This part closes the drive end of a linear axis, carries the pulley housing and stops a runaway slider. 300 a year. Heights are from the base's underside, sides from its centreline, depths from its end face.

- Base: 48 mm wide inside, floor at 7, top slot 39 wide, top at 63. M4 threads 33.5 to each side, at 7 and 30.
- Pulley housing, outside: 54 wide, from 11.5 to 71.5 high. M4 threads 17 to each side, at 20 and 50; two 4 mm pins, projecting 5 mm, 20 to each side, at 35.
- A belt 15 wide passes through, between 31 and 52 high.
- A bumper with a 12 mm nose, at 17.5 high, must be met 16.5 mm inside the base, with 1.6 kN. Screw heads 17.5 to each side, at 11.5 high, follow 4.3 mm later and must land too.
- A cover strip ends at 63 high. It needs support and two M3 threads, 5 mm in and 15 to each side.

One milled piece of 6061-T6 can locate the housing, the base and the stop together. A spigot fits the base's inside with 0.15 mm of play and reaches in 16.5 mm, so its end face is the stop. It is wide enough for the lower screw heads to land on it as well.

The plate is 13 mm thick. Counterbores go 6 mm into it, from outside for the base and from inside for the housing, and leave 7 mm under every M4 head. The base screws' counterbores begin 29.5 mm from the centreline, outside the 54 mm housing, so these screws can be turned with the pulley housing in place. In a runaway the four screws see 1,600 / (4 x 8.8) = 45 MPa.

The belt window is 19 x 25 mm, which leaves 2 mm beside, above and below the belt, and 1.1 mm at its corners, where the window is rounded to 4.2 mm. A tongue 10 mm long fills the top slot and takes the strip's screws. The pin holes are reamed to 4.03 mm.

CAD program (FreeCAD, mm):

```python
"""Drive plate."""

import FreeCAD as App
import Part
from FreeCAD import Vector

CLEAR = {2.5: 2.9, 3: 3.4, 4: 4.5, 5: 5.5}  # ISO 273 medium
M4_CBORE = 8
DOWEL_D = 4
DOWEL_HOLE = 5
DOWEL_SLIP_D = 4.03
EDGE, BREAK = 0.5, 0.4  # chamfers of lead-ins, and of outside edges
SIDES = (-1, 1)
UP = Vector(0, 0, 1)
AHEAD = Vector(1, 0, 0)
BACK = Vector(-1, 0, 0)
BASE_H = 63
BAND_W = 57
BAND_Z = 53.5
FLOOR_Z = 7
CAVITY_W = 48
MOUTH_W = 39
END_SCREWS = [(s * 33.5, z) for s in SIDES for z in (7, 30)]
BLOCK_L = 72
BUMPER_L = 20
BUMPER_X = BLOCK_L / 2 + BUMPER_L
SLIDER_A_X = 74
REAR_GAP = 1.5
STRIP_CLAMP_L = 10
STRIP_SCREW_Y = 15
PLATE_T, PLATE_W, PLATE_FOOT, PLATE_LEDGE_Z, PLATE_CORNER, PLATE_R = 13, 79, 1, 36.5, 1, 2.5
DRIVE_PLATE_H, PLATE_CBORE_DEEP = 71.5, 6
TONGUE_T = 6
SPIGOT_TOP = 26
SPIGOT_PLAY = 0.15
DRIVE_SPIGOT_L = SLIDER_A_X - BUMPER_X - REAR_GAP  # it is slider A's outer stop
BELT_WINDOW_W, BELT_WINDOW_H, WINDOW_R = 19, 25, 4.2
HOUSING_SCREWS = [(s * 17, z) for s in SIDES for z in (20, 50)]
HOUSING_DOWELS = [(s * 20, 35) for s in SIDES]
AXIS_Z = 41.5


def holes(mouths, facing, d, depth):
    """The cutters of a hole at each mouth, into a face that looks along `facing`."""
    return [Part.makeCylinder(d / 2, depth, Vector(*p), facing * -1) for p in mouths]


def lead_in(mouths, facing, d, size=EDGE):
    return [Part.makeCone(d / 2 + size, d / 2, size, Vector(*p), facing * -1) for p in mouths]


def slab(x, y, z):
    """A box between two values on each axis."""
    return Part.makeBox(abs(x[1] - x[0]), abs(y[1] - y[0]), abs(z[1] - z[0]), Vector(min(x), min(y), min(z)))


def about(width, centre=0):
    return centre - width / 2, centre + width / 2


def both_halves(half):
    """A symmetric outline from its right half, drawn upward."""
    return [*half, *[(-u, v) for u, v in reversed(half)]]


def prism(outline, along):
    """An outline in the YZ plane, extruded."""
    points = [Vector(0, y, z) for y, z in outline]
    return Part.Face(Part.makePolygon(points + points[:1])).extrude(along)


def edges_along_x(shape):
    return [e for e in shape.Edges if e.BoundBox.XLength > 1]


def plate_body(wall, top, band):
    side, c = PLATE_W / 2, PLATE_CORNER
    step = [(wall, BAND_Z - (band - wall)), (band, BAND_Z)] if band > wall else []
    outline = both_halves([(side - c, PLATE_FOOT), (side, PLATE_FOOT + c), (side, PLATE_LEDGE_Z - c), (side - c, PLATE_LEDGE_Z),
                           (wall, PLATE_LEDGE_Z), *step, (band, top - c), (band - c, top)])
    body = prism(outline, BACK * PLATE_T)
    corners = [e for e in edges_along_x(body)
               if abs(abs(e.CenterOfMass.y) - wall) < 0.01 and e.CenterOfMass.z < BAND_Z]
    return body.makeFillet(PLATE_R, corners)  # the cutter's corner


SPIGOT_HALF, SPIGOT_FOOT, TONGUE_W = CAVITY_W / 2 - SPIGOT_PLAY, FLOOR_Z + SPIGOT_PLAY, MOUTH_W - 4 * SPIGOT_PLAY
SPIGOT_OUTLINE = both_halves([(SPIGOT_HALF - 2, SPIGOT_FOOT), (SPIGOT_HALF, SPIGOT_FOOT + 2), (SPIGOT_HALF, SPIGOT_TOP)])


def end_plate(body, spigot_l):
    """The plate's body, with a spigot into the base, a tongue under the strip and four counterbores."""
    back_face = min(body.Faces, key=lambda f: f.CenterOfMass.x)
    body = body.makeChamfer(BREAK, back_face.Edges)
    spigot = prism(SPIGOT_OUTLINE, AHEAD * spigot_l)
    end_face = max(spigot.Faces, key=lambda f: f.CenterOfMass.x)
    spigot = spigot.makeChamfer(BREAK, end_face.Edges)
    tongue = slab((0, STRIP_CLAMP_L), about(TONGUE_W), (BASE_H - TONGUE_T, BASE_H))
    plate = body.fuse(spigot).fuse(tongue).removeSplitter()
    plate = plate.cut(holes([(STRIP_CLAMP_L / 2, s * STRIP_SCREW_Y, BASE_H) for s in SIDES], UP, 3, TONGUE_T))
    mouths = [(-PLATE_T, y, z) for y, z in END_SCREWS]
    plate = plate.cut(holes(mouths, BACK, CLEAR[4], PLATE_T))
    return plate.cut(holes(mouths, BACK, M4_CBORE, PLATE_CBORE_DEEP))


plate = end_plate(plate_body(BAND_W / 2, DRIVE_PLATE_H, BAND_W / 2), DRIVE_SPIGOT_L)

window = slab((-PLATE_T, 0), about(BELT_WINDOW_W), about(BELT_WINDOW_H, AXIS_Z))
plate = plate.cut(window.makeFillet(WINDOW_R, edges_along_x(window)))

mouths = [(DRIVE_SPIGOT_L, y, z) for y, z in HOUSING_SCREWS]
plate = plate.cut(holes(mouths, AHEAD, CLEAR[4], DRIVE_SPIGOT_L + PLATE_T))
plate = plate.cut(holes(mouths, AHEAD, M4_CBORE, DRIVE_SPIGOT_L + PLATE_CBORE_DEEP))

dowels = [(-PLATE_T, y, z) for y, z in HOUSING_DOWELS]
plate = plate.cut(holes(dowels, BACK, DOWEL_SLIP_D, DOWEL_HOLE + 1))
plate = plate.cut(lead_in(dowels, BACK, DOWEL_D))

result = plate.removeSplitter()
Part.show(result)
```
